- Fixed axle of a wheel-hub motor in a robotic mower. The wheel turns round it, and the motor's winding sits on it.
- Datum: z = 0 at the hub's joint face, positive outboard.
- Support: a plate with its face at z = −8.5, 4 or 6 mm thick. Its hole is 12.2 mm with flats 10.1 mm apart. An M12 × 1.25 lock nut, 14.4 mm high, goes behind it.
- Bearings, inner rings standing still and slipped on: 15 × 32 × 9 at z = 1 to 10, and 12 × 28 × 8 at z = 32.2 to 40.2. A wave washer, 0.8 mm as fitted, preloads the outer one from inboard.
- A lip seal for a 15 mm shaft runs at z = −6 to 1.
- Winding: pressed on, 17 mm bore with a flat 7.5 mm from the axis, z = 23 to 31.
- A 4 mm lead must get from the winding, near z = 19, to the inboard end. Soft resin, poured round it from z = 7 to 22, keeps water out of the hub.
- Load: 220 N at z = 27, bumps included; 12 N m peak torque.
- Wet grass and hosing. 80,000 a year.

The axle has to locate two bearings and a winding on one line, stop the torque, and let a lead out through its middle. It is turned from stainless 303, because the seal runs directly on it in the wet. The bearing seats and the winding's seat are ground in one holding, which keeps them concentric.

- A 19.5 mm collar from z = 10 to 23 stops the inner bearing on one side and the winding on the other.
- The bearing seats are 14.988 and 11.988 mm, so the rings slip on. The winding's seat is 17.03 mm, for a press fit.
- The step at z = 31.4 leaves 0.8 mm for the wave washer.
- A 6 mm bore runs from the inboard end and meets a 5.5 mm wide slot in the collar. That is the lead's way out. The bore's mouth is rounded to 1 mm, because the lead leaves it unsupported and a sharp edge would chafe it.
- Milled flats, 10 mm apart, keep the axle from turning in its plate.

Bending at the plate: 220 N × 35.5 mm = 7.8 N m. The threaded end is weakest: a 10 mm core with the 6 mm bore, 85 mm³, sees at most 91 MPa of bending, besides the nut's pull and the torque. The peak torque adds 12,000 N mm / 171 mm³ = 70 MPa of shear. The nut may be tightened by no more than 12 N m above its running torque: that pulls about 5 kN, or 100 MPa over the core's 50 mm². Together they make √((91 + 100)² + 3 × 70²) = 226 MPa, just under the 240 MPa or so at which annealed 303 yields.

The model, in OpenSCAD:

```openscad
// Axle.

$fn = 96;
eps = 0.01;

SIDES = [1, -1];  // toward +y and -y, for the two flats
SLIP_FIT = 0.012;
STACK = 10;
STACK_END = 32;
HUB_FLOAT = 0.2;
WAVE_WASHER = 0.8;  // the wave washer, as fitted, preloads the two bearings
AXLE_STEP = STACK_END + HUB_FLOAT - WAVE_WASHER;
INNER_BEARING = [15, 32, 9];
OUTER_BEARING = [12, 28, 8];
AXLE_END = -34.5;
AXLE_SHOULDER = -8.5;
AXLE_THREAD = 12;
AXLE_FLATS = 10;
AXLE_BORE = 6;
AXLE_COLLAR = 19.5;
STATOR_SEAT = 17;
STATOR_FLAT = 7.5;
STATOR_Z = 23;
LEAD_SLOT = [13.5, 19.5, 5.5];  // first and last centre, width

// Half of the axle's section, (radius, z) from the threaded end to the outboard end.
module axle_profile() {
    thread = AXLE_THREAD / 2;
    seat = STATOR_SEAT / 2 + 0.015;
    end = STACK_END + OUTER_BEARING[2];
    neck = (INNER_BEARING[0] - SLIP_FIT) / 2;
    tip = (OUTER_BEARING[0] - SLIP_FIT) / 2;
    bore = AXLE_BORE / 2;
    last = LEAD_SLOT[1];
    mouth = 1;

    polygon(concat(
        // the bore's mouth is rounded for the lead
        [for (i = [0:24]) let (a = 180 + 90 * i / 24)
            [bore + mouth + mouth * cos(a), AXLE_END + mouth + mouth * sin(a)]],
        [
            [thread - 1, AXLE_END],
            [thread, AXLE_END + 1],
            [thread, AXLE_SHOULDER],
            [neck - 0.5, AXLE_SHOULDER],
            [neck, AXLE_SHOULDER + 1],
            [neck, STACK],
            [AXLE_COLLAR / 2, STACK],
            [AXLE_COLLAR / 2, STATOR_Z],
            [seat, STATOR_Z],
            [seat, AXLE_STEP - 0.3],
            [seat - 0.3, AXLE_STEP],
            [tip, AXLE_STEP],
            [tip, end - 0.5],
            [tip - 0.5, end],
            [0, end],
            [0, last + 2.8],
            [bore, last + 1]
        ]
    ));
}

// The lead's way into an axle.
module lead_slot() {
    hull()
        for (z = [LEAD_SLOT[0], LEAD_SLOT[1]])
            translate([0, 0, z])
                rotate([-90, 0, 0])
                    cylinder(d = LEAD_SLOT[2], h = AXLE_COLLAR);
}

module axle() {
    difference() {
        rotate_extrude() axle_profile();

        // wrench flats along the thread
        for (side = SIDES)
            translate([-AXLE_THREAD / 2 - eps, side * (AXLE_FLATS / 2 + 2) - 2, AXLE_END - eps])
                cube([AXLE_THREAD + 2 * eps, 4, AXLE_SHOULDER - AXLE_END + eps]);

        // flat on the stator's seat
        translate([-STATOR_SEAT / 2, STATOR_FLAT, STATOR_Z])
            cube([STATOR_SEAT, 2, AXLE_STEP - STATOR_Z + eps]);

        lead_slot();
    }
}

axle();
```
